This is the backbone of a gluing robot's vertical axis. It hangs on the cross carriage and guides a slide. Datum: middle of the carriage's face, x right, z up, f forward.

- Carriage: M4 threads at x ±37, z ±44; 4 mm dowels at (0, ±44), 5 proud.
- Rail: 15 wide, 250 long, centre x -18, z -8, seat at f 10; six M3 screws, 40 apart, needing 6.5 of thread.
- Slide: inside x ±43; its front reaches f 41 and needs 3 of clearance to a 3 mm front cover, x ±36. Its ears pass out beside the cover.
- Motor, from behind: NEMA 23, axis (17, 95), 38.1 spigot, M4 on 47.14 square.
- End caps at z 134 and -140: M3 at (x, f) = (±43, 3), (-18, 5).
- Motor hood: M3 in both sides at f 12, z 79 and 113. Sensor lead: 7 mm hole at (-38.5, 118).

Worst load: 120 N up, 90 ahead of the carriage. 300 a year.

Everything the slide needs runs along z, so the housing is an open channel extruded in 6063-T6 and cut 274 mm long. Only the rail's seat and the back's features are milled, the back with motor pilot and dowel holes in one set-up, so that they agree.

The depth adds up from the slide: f 41, 3 mm of air and 3 mm of cover make 47. The sides are 4 mm thick and stand 96 mm apart outside, which leaves the slide 1 mm each way.

The back is 6 mm thick. Under the rail a rib adds 4 mm, so the M3 screws have 10 mm of metal, and a 2 mm shoulder beside it sets the rail straight. The load's 120 x 90 = 10.8 N m pulls the lower pair of carriage screws with only 123 N.

One dowel has a round hole, the other a slot along z, so spacing errors don't bind.

The model, in OpenSCAD:

```openscad
// Z housing. y = 0 is the inside of its back and y runs backward, so y = 6 - f; x and z count from the datum.

$fn = 96;
eps = 0.01;

PITCH_3 = 0.5;
CLEAR_4 = 4.5;
BUSH_HOLE = 7;
LEAD_IN = 0.5;
DOWEL_SEAT = 4.02;
DOWEL_SLOT = 5.5;
SKIN = 4;
MGN15 = [15, 10, 40, 16, 4, 32, 42.1, 26.7, 20, 25, 4];
NEMA23 = [56.4, 56, 47.14, 38.1, 1.6, 8, 25, 5, 14];
EAR_Z = 44;
EAR_SCREWS = [for (x = [-37, 37], z = [-EAR_Z, EAR_Z]) [x, z]];
EAR_DOWELS = [[0, -EAR_Z], [0, EAR_Z]];
Z_HALF = 48;
Z_BACK = 6;
Z_DEEP = 41;
Z_LOW = -140;
Z_TOP = 134;
Z_RAIL_X = -18;
Z_RIB = 4;
Z_RAIL_L = 250;
Z_RAIL_MID = -8;
Z_MOTOR = [17, 95];
Z_CAP_SCREWS = [[-43, 3], [Z_RAIL_X, 1], [43, 3]];
Z_LEAD = [-38.5, 118];
HOOD_SCREWS = [[-6, 79], [-6, 113]];

function grid(dx, dy, at = [0, 0]) =
    [for (i = [-1, 1], j = [-1, 1]) at + [i * dx / 2, j * dy / 2]];

function rail_holes(size, length) =
    let (count = floor((length - 12) / size[2]) + 1)
    [for (k = [0 : count - 1]) (k - (count - 1) / 2) * size[2]];

function unit(v) = v / norm(v);

// Points of a square corner p between its neighbours a and b, rounded to radius r.
function rounded(a, p, b, r) =
    let (u = unit(a - p), v = unit(b - p))
    [for (t = [0 : 3.75 : 90]) p + r * (u * (1 - sin(t)) + v * (1 - cos(t)))];

// A closed sketch through square corners [u, v] or [u, v, radius].
module outline(corners) {
    n = len(corners);
    xy = [for (c = corners) [c[0], c[1]]];
    polygon([
        for (i = [0 : n - 1])
            each len(corners[i]) == 3
                ? rounded(xy[(i + n - 1) % n], xy[i], xy[(i + 1) % n], corners[i][2])
                : [xy[i]]
    ]);
}

// Down from z = 0, open at the top.
module drilled(d, depth) {
    translate([0, 0, -depth])
        cylinder(d = d, h = depth + eps);
}

// A blind thread, with its tap drill three pitches deeper.
module tapped(m, pitch, depth) {
    drilled(m, depth);
    drilled(m - pitch, depth + 3 * pitch);
}

// Places on the back, given as [x, z]; their z looks forward from y = 0.
module on_back(points) {
    for (p = points)
        translate([p[0], 0, p[1]])
            rotate([90, 0, 0])
                children();
}

// Through the back, from a level in front of y = 0.
module through_back(d, level = 0) {
    translate([0, 0, level])
        drilled(d, level + Z_BACK + eps);
}

// Widens a hole at the outside of the back.
module lead_in(d) {
    translate([0, 0, -Z_BACK - eps])
        cylinder(r1 = d / 2 + LEAD_IN + eps, r2 = d / 2, h = LEAD_IN + eps);
}

module slotted(length, width) {
    hull()
        for (s = [-1, 1])
            translate([0, s * (length - width) / 2, 0])
                through_back(width);
}

module z_housing_section() {
    inner = Z_HALF - SKIN;
    rail = MGN15[0] / 2;
    outline([
        [-Z_HALF, Z_BACK, 1],
        [-Z_HALF, -Z_DEEP, 1.5],
        [-inner, -Z_DEEP, 1],
        [-inner, 0, 1],
        [Z_RAIL_X - rail - 2, 0],
        [Z_RAIL_X - rail - 2, -Z_RIB - 2],
        [Z_RAIL_X - rail, -Z_RIB - 2],
        [Z_RAIL_X - rail, -Z_RIB],
        [Z_RAIL_X + rail + 1, -Z_RIB],
        [Z_RAIL_X + rail + 1, 0],
        [inner, 0, 1],
        [inner, -Z_DEEP, 1],
        [Z_HALF, -Z_DEEP, 1.5],
        [Z_HALF, Z_BACK, 1]
    ]);
}

difference() {
    translate([0, 0, Z_LOW])
        linear_extrude(Z_TOP - Z_LOW)
            z_housing_section();

    on_back([for (z = rail_holes(MGN15, Z_RAIL_L)) [Z_RAIL_X, Z_RAIL_MID + z]])
        through_back(3, Z_RIB);

    // NEMA 23 face
    on_back([Z_MOTOR]) {
        through_back(NEMA23[3] + 0.1, $fn = 192);
        lead_in(NEMA23[3] + 0.1, $fn = 192);
    }
    on_back(grid(NEMA23[2], NEMA23[2], Z_MOTOR))
        through_back(4);

    on_back(EAR_SCREWS)
        through_back(CLEAR_4);
    on_back([EAR_DOWELS[0]]) {
        through_back(DOWEL_SEAT);
        lead_in(DOWEL_SEAT);
    }
    on_back([EAR_DOWELS[1]])
        slotted(DOWEL_SLOT, DOWEL_SEAT);

    on_back([Z_LEAD])
        through_back(BUSH_HOLE);

    for (side = [-1, 1], p = HOOD_SCREWS)
        translate([side * Z_HALF, p[0], p[1]])
            rotate([0, side * 90, 0])
                drilled(3, SKIN + eps);

    for (p = Z_CAP_SCREWS) {
        translate([p[0], p[1], Z_TOP])
            tapped(3, PITCH_3, 9);
        translate([p[0], p[1], Z_LOW])
            mirror([0, 0, 1])
                tapped(3, PITCH_3, 9);
    }
}
```
